An oil-wet magazine cabinet needs its front closed beside the loading opening, from the right side wall to a line 345 mm to its left. The panel stands on a sill and reaches the roof 996 mm above it; a roof tube 40 mm high meets its free upright edge at the top, where the tube's slanting end reaches from 32.6 to 57.5 mm behind the panel's outer face. Wheels turn behind it, 74 mm from its outer face, and a person may push against the free edge with 300 N. Forty cabinets are built a year.

Three edges of this panel are held by the side wall, sill and roof. The fourth is free over 996 mm, and that is the one people lean on. A flat 2 mm sheet would flap there, so I fold the free edge inward by 50 mm.

Against a 300 N push at mid-height the flange alone gives 300 × 996 / 4 / (2 × 50² / 6) = 90 MPa, fine for DC01. A deeper flange would eat into the wheels' room; at 50 mm there are 24 mm left. The same flange offers the roof tube a face to be welded to, and shows the operator a rounded corner instead of a cut edge. The tube's end lies on it for 17 mm and passes its edge by 7.5 mm. So the tube is welded along its front and underside, 40 + 17 = 57 mm, and the slit left open beside the edge is sealed after coating. A push at the very top brings all 300 N to this weld; with a throat of 1.4 mm that is 300 / (57 × 1.4) = 4 MPa, which is little.

One blank, one fold of 2 mm inside radius and no holes: that is as cheap as a panel gets at this volume. It is welded in place and coated with the whole cabinet.

The model, in build123d:

```python
"""Front wall. X points down from the roof, Y to the left from the side wall, Z into the cabinet from the outer face."""

import math
from functools import cache
from build123d import *

def polar(radius, angle):
    return radius * math.cos(math.radians(angle)), radius * math.sin(math.radians(angle))


SHEET, SHEET_R = 2, 2
WALL_X = 565
FRONT_Y = -370
ROOF_Z = 620
SILL_Z = -376
SILL_TOP_Y = -320
FRONT_X = 220


def fold_path(folds, t, offset=0):
    """Edges of a folded sheet's section, offset from its underside. It starts at the origin along +X."""
    point, angle, edges = Vector(0, 0), 0, []
    for length, turn, radius in folds:
        along, up = Vector(*polar(1, angle)), Vector(*polar(1, angle + 90))
        edges.append(Edge.make_line(point + up * offset, point + along * length + up * offset))
        point += along * length
        if turn:
            centre = point + up * (radius + t if turn > 0 else -radius)
            arm = point + up * offset - centre
            edges.append(Edge.make_three_point_arc(*(centre + arm.rotate(Axis.Z, turn * f) for f in (0, 0.5, 1))))
            point, angle = centre + (point - centre).rotate(Axis.Z, turn), angle + turn
    return edges


class Folded(BaseSketchObject):
    """Section of a folded sheet."""

    def __init__(self, folds, t):
        under, over = fold_path(folds, t), fold_path(folds, t, t)
        ends = [Edge.make_line(under[0] @ 0, over[0] @ 0), Edge.make_line(under[-1] @ 1, over[-1] @ 1)]
        super().__init__(Face(Wire(under + over + ends)))


FRONT_FOLDS = [(WALL_X - FRONT_X - SHEET - SHEET_R, 90, SHEET_R), (SILL_TOP_Y - FRONT_Y - SHEET - SHEET_R, 0, 0)]


@cache
def make_front_wall():
    with BuildPart() as wall:
        with BuildSketch(Plane.YZ):
            Folded(FRONT_FOLDS, SHEET)
        extrude(amount=ROOF_Z - SILL_Z)
    return wall.part


result = make_front_wall()
```
